Users turn this ring by hand, without end stops, to rotate the polarizing filter under a condenser. It enters the condenser's 46 mm neck from below, where a 36 mm bore runs 11.1 mm up from the neck's underside to a step; a nut screwed into the ring's top end rests its flange on that step, with 1 mm of plain neck and 3 mm of M32 x 0.5 thread below the flange. The filter is 30 mm across and 2.5 mm thick, goes in from below, and is backed by an M32 x 0.5 ring 3 mm long. Angles must read to 10° or finer against a dot 1 mm above the neck's underside. Light needs 27 mm, and 2,000 are needed a year.

The ring runs metal on metal under grease and is handled daily, so it is turned from aluminium 6061-T6 and hard anodised.

Its journal is 35.9 mm, 0.1 mm under the bore. From the dial's top face to the journal's end is 11.2 mm, held to 0.025 mm, so the nut leaves 0.1 mm of end play over the neck's 11.1 mm.

The filter lies in a 30.1 mm seat against a 28 mm opening, so it can be turned to its angle before it is fixed. Both M32 threads end in a relief. The journal has about 2 mm of wall outside the upper one.

The dial is 46.4 mm across, next to the neck, with 72 ticks about 2 mm apart, one every 5°, eight of them longer. They run out at its top edge, so a cutter reaches them from above. The 48.2 mm grip has 160 straight teeth whose roots stay 0.3 mm above the dial, so a hob can pass without marking it.

The part in CadQuery (millimetres):

```python
"""Polarizer ring, upright as fitted. z = 0 is the grip's underside; the neck's underside lies at z = 6.5."""

import cadquery as cq

EDGE = 0.3  # broken edges and lead-ins
GLASS_PLAY = 0.1
TICK_CUTTER, TICK_DEPTH = 1, 0.15  # ticks are 0.7 wide
FINE_PITCH, RELIEF_W, RELIEF_DEPTH = 0.5, 1.5, 0.15  # threads of the retaining rings
KNURL_D, KNURL_H, KNURL_TEETH, KNURL_DEPTH = 48.2, 2, 160, 0.6  # hobbed in one pass
DIAL_D, DIAL_H = 46.4, 6.4
DIAL_TICKS, DIAL_NUMBERED, SHORT_TICK, LONG_TICK = 72, 8, 1.1, 1.7
JOURNAL_D, JOURNAL_PLAY = 36, 0.1  # hard anodised and greased
NUT_Z = 17.6
NUT_L = 4
FILTER_D, FILTER_T, FILTER_Z, FILTER_CLEAR, FILTER_THREAD = 30, 2.5, 5, 28, 32
SEAT_LEAD = 0.7  # leads the glass from a thread's core into its seat


def tick_circle(d):
    """The radius at which the cutter stands that grooves a cylinder."""
    return (d + TICK_CUTTER) / 2 - TICK_DEPTH


def rims(part, *places):
    """The round edges about the z axis at each (diameter, height)."""
    return part.edges("%CIRCLE").filter(
        lambda e: any(
            abs(2 * e.radius() - d) + (e.Center() - cq.Vector(0, 0, z)).Length < 0.001
            for d, z in places
        )
    )


NUT_RELIEF_Z = NUT_Z - NUT_L - FINE_PITCH
FILTER_RELIEF_Z = FILTER_Z - RELIEF_W / 2
FILTER_SEAT = FILTER_D + GLASS_PLAY

ring = (
    cq.Workplane("XY")
    .circle(KNURL_D / 2)
    .extrude(KNURL_H)
    .faces(">Z")
    .workplane()
    .circle(DIAL_D / 2)
    .extrude(DIAL_H - KNURL_H)
    .faces(">Z")
    .workplane()
    .circle((JOURNAL_D - JOURNAL_PLAY) / 2)
    .extrude(NUT_Z - DIAL_H)
    .faces("<Z")
    .workplane()
    .cboreHole(FILTER_CLEAR, FILTER_SEAT, FILTER_Z + FILTER_T)
    .faces("<Z")
    .workplane()
    .hole(FILTER_THREAD, FILTER_RELIEF_Z)
    .faces(">Z")
    .workplane()
    .hole(FILTER_THREAD, NUT_Z - NUT_RELIEF_Z)
)
for z in (FILTER_RELIEF_Z, NUT_RELIEF_Z - RELIEF_W):  # thread reliefs
    ring = ring.cut(
        cq.Workplane("XY", origin=(0, 0, z))
        .circle(FILTER_THREAD / 2 + RELIEF_DEPTH)
        .extrude(RELIEF_W)
    )

ring = rims(
    ring, (KNURL_D, 0), (KNURL_D, KNURL_H), (JOURNAL_D - JOURNAL_PLAY, NUT_Z)
).chamfer(EDGE)
ring = rims(ring, (FILTER_SEAT, FILTER_RELIEF_Z + RELIEF_W)).chamfer(SEAT_LEAD)

for count, length in (DIAL_TICKS, SHORT_TICK), (DIAL_NUMBERED, LONG_TICK):
    ring = ring.cut(
        cq.Workplane("XY", origin=(0, 0, DIAL_H))
        .polarArray(tick_circle(DIAL_D), 0, 360, count)
        .circle(TICK_CUTTER / 2)
        .extrude(-length)
    )

# straight knurl
groove = (
    cq.Workplane("XY")
    .polygon(3, 2 * KNURL_DEPTH)
    .extrude(KNURL_H)
    .rotate((0, 0, 0), (0, 0, 1), 180)
    .val()
)
knurl = (
    cq.Workplane("XY")
    .polarArray(KNURL_D / 2, 0, 360, KNURL_TEETH)
    .eachpoint(lambda loc: groove.moved(loc))
)

result = ring.cut(knurl)
```
